A pleated air filter sits under a plate in a sweeper and is changed from below, by hand. Please design what holds it up.

Datum is the filter's centre. Its flange is 300 × 140 mm and 2 mm thick, round a body of 276 × 116 mm that must stay open to the air. A foam gasket on the flange's upper side, 4.5 mm thick, has to be squeezed by 1.5 mm. Four standoffs with M6 threads, at x ±161 and y ±35, end level with the flange's underside when the squeeze is right. Star knobs with M6 studs go into them.

Filter and holder leave downward through an opening of 352 × 150 mm. The fan sucks the filter upward while it runs, and a shaker vibrates the lot. The air is dusty and sometimes damp. We build 200 machines a year with one each.

A flat frame is enough, because the standoffs already set the squeeze: tightened against them, it lifts the flange to the right height and can't crush the foam.

It measures 342 × 140 mm, so it drops through the 352 × 150 opening with 5 mm to spare all round. The window is 276 × 116 mm, the size of the filter's body. It takes no air passage away and bears on the flange's full 12 mm width. Beyond the flange the ends run out 21 mm, with four 6.6 mm holes for the knobs.

I cut it by laser from 3 mm 5052 sheet, left bare, since this alloy stands damp air. It needs no bends or threads.

The weak spot is the long sides: 12 mm wide, with no knob between the ends. They may bow under the foam. The fan's suction helps, but the seal at mid-length is to be tested.

The part in CadQuery (millimetres):

```python
"""Filter clamp. The origin lies on its underside, straight below the filter's centre; z points up, toward the filter."""

import cadquery as cq

CLEAR = {3: 3.4, 4: 4.5, 5: 5.5, 6: 6.6, 8: 9, 12: 12.5}

PLATE = 3
FILTER = (300, 140, 50)
FILTER_RIM = 12
KNOBS = (322, 70)

FILTER_BODY = (FILTER[0] - 2 * FILTER_RIM, FILTER[1] - 2 * FILTER_RIM)

opening = cq.Workplane("XY").rect(*FILTER_BODY).extrude(PLATE).edges("|Z").fillet(6)
knob_holes = cq.Workplane("XY").rarray(*KNOBS, 2, 2).circle(CLEAR[6] / 2).extrude(PLATE)

result = (
    cq.Workplane("XY")
    .rect(KNOBS[0] + 20, FILTER[1])
    .extrude(PLATE)
    .edges("|Z")
    .fillet(8)
    .cut(opening)
    .cut(knob_holes)
)
```
